Spray tank for a drone: 20 kg of crop chemical, 20,000 a year. Datum is the ground under the aircraft's centre; x left, y aft, z up, mm.

- Carried on four weighing points with M6 screws, (±140, 17, 487) and (±140, 173, 437), their tops falling 18° aft. The beams below fill x 130 to 150 on each side.
- Battery back: y −156. Nearer still, a cross member joins the beams at y −149 to −132, z 483 to 513; the tank is lowered in behind it.
- Tail cover: y 216 to 408, its top climbing aft from z 405 to 416 at y 270. The frame under it begins at y 199.
- Rear blade tips pass at z 550, radius 638 about (±661, 667).
- Pump: takes a 36 neck at (0, −68) ending at z 170; two M6 at z 187.5, 30 fore and aft.
- Lid: 98 neck at (0, 150), rim z 648, two-start thread 104 across, lead 8.
- Float switch: 16 hole in the floor at (0, 10).
- Flow meter: two M6 at (±26, 138, 287), on a face looking aft and 52° down.

The liquid must run to the pump.

A hollow body with two necks, proof against crop chemicals, points to blow-moulded HDPE with a 3 mm wall. The mould parts at x = 0. Faces that lie across the seam slope 1.5 degrees to release, which also makes the middle of the floor its lowest line.

The belly is 216 mm wide and hangs between the beams. Above them the body widens to 326 mm, and its shoulders run parallel to the beams, so it sits squarely on the weighing points. The brim volume is about 27 litres, which leaves air over 20.

The shoulders' fall carries some liquid past the belly's back wall, at y 172, into a trough across the tank near y 230. With no way out, about 0.14 litres stay there, 16 mm deep. So a channel 60 mm wide at x = 0 opens this trough into the belly. Its underside falls 12° forward, from z 417 at y 229 to z 406 at the belly's back wall. That is parallel to the tail cover's top, and no nearer to it than the trough, which clears it by about 9 mm. The channel's hollow edges are sharp in the program; the mould maker rounds them by 3, like the others.

Below, the side walls close in at about 52 degrees to a sump round the drain neck. The upper rear corners are cut off and pass the blade tips at about 30 mm. A 5 mm deep panel stiffens each flat side.

The lid's thread is moulded on the neck. The M6 points are bosses with closed inserts, welded into drilled holes, so no screw opens the tank.

The part in CadQuery (millimetres):

```python
"""Tank."""

from math import cos, radians, sin, tan
import cadquery as cq

FRONT = {"y": -367, "z": 511, "cheek": 130, "joint": 116}
CANT = 12  # degrees, forward lean of the frame from which the beams start
BEAM_W = 20
BEAM_H = 40
BEAM_SLOPE = 18
BEAM_X = FRONT["cheek"] + BEAM_W / 2
AT_CELLS = (272, 436)  # load points
CELL_H = 18
TANK_WALL, TANK_ROUND, TANK_TOP, SUMP_Z = 3, 14, 622, 190  # filled to 20 litres by weight; 27 to the brim
TANK_SEAT = BEAM_H / 2 + CELL_H + 2  # the shoulders lie parallel to the beams
TANK_SLOPE = (180, -52, (100, 172, 318))
TANK_CORNER = (129, 4, (163, 219, 550))  # stands 30 clear of the rear blades' tips
TANK_UPPER = [(90, 0, (163, 0, 0)), (0, 4, (100, -34, 540)), (48, 2, (163, -4, 540)), (180, 0, (150, 266, 500)), (0, 90, (50, 0, TANK_TOP)),
              (0, 62, (150, -4, 580)), (180, 45, (150, 266, 584)), (180, -42, (150, 266, 458)), TANK_CORNER]
TANK_BELLY = [(90, 0, (108, 0, 0)), (0, -1, (100, -120, 400)), (90, -22, (108, 0, 312)), (0, -90, (80, 0, 242)), TANK_SLOPE,
              (180, 0, (100, 172, 350)), (135, 0, (108, 152, 350)), (0, 40, (100, -120, 410)), (0, 90, (100, 0, 540))]
TANK_SUMP = [(90, -38, (48, 0, SUMP_Z)), (0, -2, (40, -126, 380)), (62, 0, (40, -126, 300)), (90, 0, (84, 0, 0)), (180, -35, (40, 58, SUMP_Z)),
             (0, -90, (30, 0, SUMP_Z)), (180, 52, (40, -110, 420))]
TANK_CHANNEL = [(90, 0, (30, 0, 0)), (180, -78, (0, 229, 417.5)), (0, 0, (0, 150, 0)), (180, 0, (0, 237, 0)), (0, 90, (0, 0, 460))]  # drains the trough behind the belly
TANK_PANEL = [(24, 510), (188, 458), (200, 478), (194, 566), (24, 566)]
PANEL_ROUND = 10
FILLER_Y, FILLER_D, FILLER_TOP, FILLER_LEAD = 150, 98, 648, 8
DRAIN_Y, DRAIN_D, DRAIN_Z = -68, 36, 170
FLOAT_Y, METER_UP, METER_SCREWS = 10, -46, 26
PUMP_TOP = 45.5
PUMP_EAR = 30
PUMP_Z = 142
UP = (0, 0, 1)
FLIP = cq.Location((0, 0, 0), (1, 0, 0), 180)
MIDDLE = cq.Plane((0, 0, 0), normal=(-1, 0, 0))


def lean(length, angle):
    return abs(length) * tan(radians(angle))


def polar(r, angle):
    return r * cos(radians(angle)), r * sin(radians(angle))


def spot(place, *point):
    return (place * cq.Location(point)).toTuple()[0]


def trim(body, plane, offset=0):
    """Takes away all that lies above a plane."""
    above = cq.Workplane(plane).workplane(offset=offset).box(4000, 4000, 4000, centered=(True, True, False))
    return body.cut(above)


def post(d, z0, z1, y):
    """An upright cylinder with its seam at the back, clear of the filler's thread."""
    return cq.Workplane(cq.Plane((0, y, z0), (0, 1, 0), UP)).circle(d / 2).extrude(z1 - z0)


def drill(body, place, d, depth):
    """Drills a hole with a pointed end along the z of a place."""
    r = d / 2
    bit = (
        cq.Workplane("XZ")
        .polyline([(0, 0), (r, 0), (r, depth), (0, depth + 0.6 * r)])
        .close()
        .revolve(360, (0, 0), (0, 1))
    )
    return body.cut(bit.val().moved(place))


def valleys(solid):
    """The sharp hollow edges of a solid."""
    found = []
    for edge in solid.Edges():
        faces = edge.ancestors(solid, "Face").Faces()
        if len(faces) == 2:
            middle = edge.positionAt(0.5)
            a, b = [face.normalAt(middle) for face in faces]
            if a.getAngle(b) > radians(10) and solid.isInside(middle + (a - b) * 0.3):
                found.append(edge)
    return found


def facet(row):
    """The plane on a facet: z points out of it and y up it."""
    bearing, rise, point = row
    level, high = polar(1, rise)
    back, across = polar(1, bearing)
    return cq.Plane(point, (back, across, 0), (level * across, -level * back, high))


def gem(rows, radius, inset=0, crown=1.5):
    """The left half of the body inside some facets, with rounded edges; inset gives the room in it.
    Faces that lie along x rise by the crown angle to a seam at x = 0."""
    core = cq.Workplane("XY").box(1500, 1500, 1500)
    for row in rows:
        plane = facet(row)
        if not row[0] % 180:
            plane = cq.Plane(plane.origin, normal=plane.zDir + cq.Vector(lean(1, crown), 0, 0))
        core = trim(core, plane, -radius)
    core = trim(core, MIDDLE, radius)
    hollow = core.solids().val().shell([], radius - inset)
    skin = max(hollow.Shells(), key=lambda s: s.BoundingBox().DiagonalLength)
    return trim(cq.Workplane(obj=cq.Solid.makeSolid(skin)), MIDDLE)


END_PLACE = cq.Location((0, FRONT["y"], FRONT["z"]), (1, 0, 0), CANT)
BEAM = cq.Location(spot(END_PLACE, 0, FRONT["joint"], 0), (1, 0, 0), -BEAM_SLOPE)
METER = facet(TANK_SLOPE).location * cq.Location((TANK_SLOPE[2][0], METER_UP, 4))

# places of the inserts, with z into the tank
TANK_INSERTS = [BEAM * cq.Location((side * BEAM_X, station, BEAM_H / 2 + CELL_H)) for side in (1, -1) for station in AT_CELLS]
TANK_INSERTS += [METER * cq.Location((x, 0, 0)) * FLIP for x in (-METER_SCREWS, METER_SCREWS)]
TANK_INSERTS += [cq.Location((0, DRAIN_Y + y, PUMP_Z + PUMP_TOP)) for y in (-PUMP_EAR, PUMP_EAR)]


def tank_half(inset=0):
    """The left half of the tank as blown, or of the room in it."""
    shoulder = (0, BEAM_SLOPE - 90, spot(BEAM, BEAM_X, 0, TANK_SEAT))
    wide = TANK_UPPER[0][2][0]
    body = (
        gem(TANK_UPPER + [shoulder], TANK_ROUND, inset)
        .union(gem(TANK_BELLY, TANK_ROUND, inset))
        .union(gem(TANK_SUMP, TANK_ROUND, inset))
        .union(post(FILLER_D - 2 * inset, TANK_TOP - 20, FILLER_TOP + 60, FILLER_Y))
        .union(post(DRAIN_D - 2 * inset, DRAIN_Z + inset, SUMP_Z + 20, DRAIN_Y))
    )
    body = trim(body, MIDDLE).solids()
    body = body.newObject(valleys(body.val())).fillet(3 + inset)
    body = body.union(gem(TANK_CHANNEL, TANK_ROUND / 2, inset))  # its hollow edges are rounded in the mould
    panel = (
        cq.Workplane("YZ", origin=(wide - 5 - inset, 0, 0))
        .polyline(TANK_PANEL)
        .close()
        .offset2D(-PANEL_ROUND)
        .offset2D(PANEL_ROUND + lean(inset, 16))
        .extrude(6 + inset, taper=-58)
    )
    return body.cut(panel)


def helical(sections):
    """Lofts (angle, profile) sections along the filler's thread."""
    wires = []
    for a, profile in sections:
        points = [cq.Vector(x, 0, z + FILLER_LEAD * a / 360) for x, z in profile]
        wires.append(cq.Wire.makePolygon(points, close=True).rotate(cq.Vector(0, 0, 0), cq.Vector(0, 0, 1), a))
    return cq.Solid.makeLoft(wires)


def filler_thread(side):
    """One of the two starts of a quarter-turn thread; both ends run out into the neck."""
    r, heights = FILLER_D / 2, {62: -0.3, 56: 1.6, 48: 2.7, 36: 3, 18: 3, 0: 3}
    rib = helical([
        (a, [(r - 1, -12.25), (r + h, -12 + h / 4), (r + h, -9 - h / 4), (r - 1, -8.75)])
        for a, h in sorted({k * a: h for a, h in heights.items() for k in (1, -1)}.items())
    ])
    return rib.moved(cq.Location((0, FILLER_Y, FILLER_TOP), (0, 0, 1), 90 - 90 * side))


tank = tank_half().cut(tank_half(TANK_WALL))
tank = trim(tank, cq.Plane((0, 0, FILLER_TOP), normal=UP))
tank = tank.mirror("YZ", union=True)
for side in (1, -1):
    tank = tank.union(filler_thread(side))

tank = drill(tank, cq.Location((0, DRAIN_Y, DRAIN_Z)), 25, 13)
tank = drill(tank, cq.Location((0, FLOAT_Y, SUMP_Z - 2)), 16, 12)
for place in TANK_INSERTS:
    tank = drill(tank, place, 12, 11)

result = tank
```
